- Carriage plate under a robot's column. Datum: track centre x = 0, underside z = 0; y runs along the track.
- Four rail blocks below, centred at (±46, -45) and (±46, 25); M3 threads ±12.5 from each centre.
- Column foot: web 15 wide on x = 0, y -68 to 42, lower edge at z = 8.5; M6 threads at y = -55, -27, 1, 29.
- Belt's back on the underside at x = 82. Two clamps with 5 mm high ears, 40 across, M4 at x = 82 ±16, y = -10 ±15.5.
- Chain arm below: M3 at (-69, -22) and (-69, 6). Cable clip on top: M4 at (-46, 35).
- Buffers meet the ends at y = -75 and 55.
- Keep clear: x < -79, x > 117, and the corner x > 96, y > 46.
- Loads: 33 N m tipping sideways, 400 N belt pull.
- Spills must reach a 44 mm gutter below x = 0.
- 40 a year.

The foot must stand square to the rails, so the plate is milled from 12 mm 6061 in two set-ups.

A groove 15.1 wide and 3.5 deep locates the foot's web; four M6 screws from below draw it down. This is the weakest line: 8.5 mm thick, with 86 mm left between the counterbores. Half of the 33 N m on each side gives 16,500 / (86 × 8.5² / 6) = 16 MPa.

Sixteen M3 screws hold the rail blocks, their heads sunk 5.5 mm. Recesses 5 mm deep take the belt clamps' ears, so the belt's back lies directly on the plate.

A channel 36 wide and 2 deep runs the full length beside the web. It leads spills off both ends, above the gutter. The outline is 182 × 130; one corner is cut back to x = 92, y = 38 to miss the obstacle there.

The model, in FreeCAD:

```python
"""Travel plate."""

import FreeCAD as App
import Part
from FreeCAD import Vector

CLEAR = {2.5: 2.9, 3: 3.4, 4: 4.5, 5: 5.5, 6: 6.6}
COUNTERBORE = {2.5: 5.2, 3: 6.5, 4: 8, 5: 10, 6: 11}
RAIL_X = 46
BLOCK_HOLES = 25
BLOCK_Y = (-45, 25)
TABLE_X, TABLE_Y, TABLE_T, TABLE_GROOVE = (-76, 106), (-75, 55), 12, 3.5  # travel plate
TABLE_DRAIN, TABLE_NOTCH = (36, 2), (92, 38)  # a channel that leads spills into the gutter; the corner that clears the servo mount
TRAVEL_BELT_X = 82
ARM_Y = (-30, 14)
ARM_T = 3
BELT_W = 20
BELT_PITCH = 5
CLAMP_W = 40
CLAMP_EAR = 5
CLAMP_TEETH = 5
CLAMP_HOLE_X = 16
CLAMP_START = 2
CLAMP_L = CLAMP_TEETH * BELT_PITCH + 2
CLAMP_REACH = CLAMP_START + CLAMP_L
TRAVEL_CLAMP_Y = sum(TABLE_Y) / 2
FOOT_Y = (-68, 42)
WEB_T = 15
FOOT_SCREWS = [(0, FOOT_Y[0] + 13 + 28 * k) for k in range(4)]
CLIP_REACH = (8, 13)
FEED_CLIP = 6


def about(centre, points):
    return [(centre[0] + u, centre[1] + v) for u, v in points]


def both(size):
    return -size / 2, size / 2


UP = Vector(0, 0, 1)
DOWN = Vector(0, 0, -1)


def block(x, y, z):
    return Part.makeBox(x[1] - x[0], y[1] - y[0], z[1] - z[0], Vector(x[0], y[0], z[0]))


def pad(x, y, z, radius):
    """A block with rounded upright edges."""
    box = block(x, y, z)
    upright = [e for e in box.Edges if abs(e.Vertexes[0].Z - e.Vertexes[1].Z) > 1e-6]
    return box.makeFillet(radius, upright)


def drill(shape, points, level, way, d, depth):
    """Drills holes that start at z = level and run along way."""
    return shape.cut([Part.makeCylinder(d / 2, depth, Vector(x, y, level), way) for x, y in points])


def clear(shape, points, level, way, size, depth, sunk=0):
    shape = drill(shape, points, level, way, CLEAR[size], depth)
    if sunk:
        shape = drill(shape, points, level, way, COUNTERBORE[size], sunk)
    return shape


BLOCK_CENTRES = [(x, y) for x in both(2 * RAIL_X) for y in BLOCK_Y]
BLOCK_PATTERN = [(u, v) for u in both(BLOCK_HOLES) for v in both(BLOCK_HOLES)]
BLOCK_SCREWS = [p for centre in BLOCK_CENTRES for p in about(centre, BLOCK_PATTERN)]
ARM_SCREWS = [(TABLE_X[0] + 7, y) for y in (ARM_Y[0] + 8, ARM_Y[1] - 8)]
CLAMP_SCREWS = [(u, v) for v in both(2 * CLAMP_START + CLAMP_L) for u in both(2 * CLAMP_HOLE_X)]
TABLE_CLIP = (-46, 46)
CLIP_HOLE = (TABLE_CLIP[0], TABLE_CLIP[1] - FEED_CLIP / 2 - CLIP_REACH[0])

RECESS_L, RECESS_R = 2 * (CLAMP_REACH + 3.5), 3.2


def clamp_seat(shape, centre, thickness):
    """Recesses for two belt clamps' ears, under a plate whose lower face is z = 0."""
    width = (CLAMP_W + 1 - BELT_W) / 2
    recesses = []
    for x, y in about(centre, [(u, 0) for u in both((BELT_W + CLAMP_W + 1) / 2)]):
        recesses.append(pad((x - width / 2, x + width / 2),
                            (y - RECESS_L / 2, y + RECESS_L / 2), (0, CLAMP_EAR), RECESS_R))
    shape = shape.cut(recesses)
    return clear(shape, about(centre, CLAMP_SCREWS), thickness, DOWN, 4, thickness)


plate = pad(TABLE_X, TABLE_Y, (0, TABLE_T), 5)
plate = plate.cut(pad((TABLE_NOTCH[0], 2 * TABLE_X[1]), (TABLE_NOTCH[1], 2 * TABLE_Y[1]), (0, TABLE_T), 6.5))
plate = plate.cut(block(both(TABLE_DRAIN[0]), TABLE_Y, (TABLE_T - TABLE_DRAIN[1], TABLE_T)))
plate = plate.cut(block(both(WEB_T + 0.1), TABLE_Y, (TABLE_T - TABLE_GROOVE, TABLE_T)))
plate = clear(plate, BLOCK_SCREWS, TABLE_T, DOWN, 3, TABLE_T, sunk=5.5)
plate = clear(plate, FOOT_SCREWS, 0, UP, 6, TABLE_T, sunk=3)
plate = clamp_seat(plate, (TRAVEL_BELT_X, TRAVEL_CLAMP_Y), TABLE_T)
plate = clear(plate, ARM_SCREWS, TABLE_T, DOWN, 3, TABLE_T, sunk=ARM_T)
plate = drill(plate, [CLIP_HOLE], TABLE_T, DOWN, 4, TABLE_T)

result = plate.removeSplitter()
Part.show(result)
```
